A quadcopter lands on four feet, one under each arm. They wear on gravel and concrete, so the user must be able to change one with a single key. We need 80,000 a year, plus spares.

Datum: the axis of an M3 thread in the arm, at the arm's flat underside.
- The thread starts 1.5 mm above the underside. The hole below it is 4 mm across.
- The screw is an ISO 7380 M3 x 10, its button head 5.7 mm across and 1.65 mm high.
- A second hole, 3.6 mm across, goes through the arm 15.5 mm further inboard.
- The arm is 11.5 mm wide and 7.5 mm thick.
- A brace plate lies under the arm, its edge 5.2 mm to one side of the line through both holes.
- Motor screws begin 10 mm outboard.
- The lowest of the aircraft's other pieces hangs 4.6 mm below the arm's underside. It must stay off the ground in a 20 g landing: 87 N a foot, while the arm's bend lowers that piece by 2 mm.

The lowest piece needs 4.6 mm plus 2 mm of arm bend, plus the foot's own squeeze. At 9 mm high, the foot leaves 2.4 mm for squeeze and rough ground.

TPU resists wear and softens the blow, but it creeps under a screw. So it is moulded round a brass bush 4 mm long, which carries the clamping force to the arm. The bush's 7 mm collar anchors it. The screw goes in through a 6.2 mm recess in the sole, and its head lies over 3 mm above the ground, clear of wear.

One screw alone would let the foot turn. A 3.7 mm peg, a light press in the 3.6 mm hole, stops that without a second fastener.

The foot is 24 x 10 mm, which clears the brace by 0.2 mm. A pocket from the top leaves a 2.5 mm sole and thins the middle, which would sink most. The end under the peg stays a block 5.5 mm thick; it may sink by a tenth or so, which a foot can bear. The sides have 2 degrees of draft.

CAD program (FreeCAD, mm):

```python
"""Foot. From the top of its bush, which the screw draws against the arm from below. A peg holds the other end."""

from math import radians, tan
import FreeCAD as App
import Part
from FreeCAD import Vector

M3_COARSE = 3.6
DRAFT = 1
FOOT_H = 9
FOOT_X0, FOOT_X1, FOOT_W, FOOT_R, FOOT_TAPER = -39, -15, 10, 2.5, 2
FOOT_WALL, FOOT_HOLLOW = 2.5, (-33.5, -26)
FOOT_SCREW_X, FOOT_RECESS_D = -20.5, 6.2  # the screw goes in through the sole
BUSH_D, BUSH_L, COLLAR_D, COLLAR_T, COLLAR_DOWN = 5.5, 4, 7, 1, 2  # a brass bush, moulded in, bears the screw's clamping force
FOOT_PEG_X, FOOT_PEG_D, FOOT_PEG_L = -36, M3_COARSE + 0.1, 4


def tapered_block(x0, x1, width, radius, height):
    """A block with round corners, from z = 0 down, narrower towards the ground."""
    y = width / 2 - radius
    centres = [(x1 - radius, y), (x0 + radius, y), (x0 + radius, -y), (x1 - radius, -y)]
    wires = []
    for z, r in ((0, radius), (-height, radius - height * tan(radians(FOOT_TAPER)))):
        arcs = [
            Part.makeCircle(r, Vector(cx, cy, z), Vector(0, 0, 1), 90 * i, 90 * (i + 1))
            for i, (cx, cy) in enumerate(centres)
        ]
        edges = []
        for arc, following in zip(arcs, arcs[1:] + arcs[:1]):
            start = arc.valueAt(arc.LastParameter)
            end = following.valueAt(following.FirstParameter)
            edges += [arc, Part.LineSegment(start, end).toShape()]
        wires.append(Part.Wire(edges))
    return Part.makeLoft(wires, True, True)


def bush_outside():
    """The collar anchors it in the soft foot."""
    bush = Part.makeCylinder(BUSH_D / 2, BUSH_L, Vector(0, 0, -BUSH_L))
    collar = Part.makeCylinder(COLLAR_D / 2, COLLAR_T, Vector(0, 0, -COLLAR_DOWN - COLLAR_T))
    return bush.fuse(collar).removeSplitter()


def foot_recess():
    """The room for the screw's head and its key, open to the ground."""
    deep = FOOT_H - BUSH_L
    return Part.makeCone(
        FOOT_RECESS_D / 2 + deep * tan(radians(DRAFT)), FOOT_RECESS_D / 2, deep, Vector(0, 0, -FOOT_H)
    )


foot = tapered_block(FOOT_X0 - FOOT_SCREW_X, FOOT_X1 - FOOT_SCREW_X, FOOT_W, FOOT_R, FOOT_H)
foot = foot.makeFillet(0.8, [e for e in foot.Edges if e.BoundBox.ZMax < -FOOT_H + 0.01])
foot = foot.cut(
    tapered_block(
        FOOT_HOLLOW[0] - FOOT_SCREW_X,
        FOOT_HOLLOW[1] - FOOT_SCREW_X,
        FOOT_W - 2 * FOOT_WALL,
        1.5,
        FOOT_H - FOOT_WALL,
    )
)
foot = foot.cut(bush_outside())
foot = foot.cut(foot_recess())
peg = Part.makeCylinder(FOOT_PEG_D / 2, FOOT_PEG_L, Vector(FOOT_PEG_X - FOOT_SCREW_X, 0, 0))
foot = foot.fuse(peg).removeSplitter()
foot = foot.makeChamfer(0.6, [e for e in foot.Edges if e.CenterOfMass.z > FOOT_PEG_L - 0.01])

result = foot
Part.show(result)
```
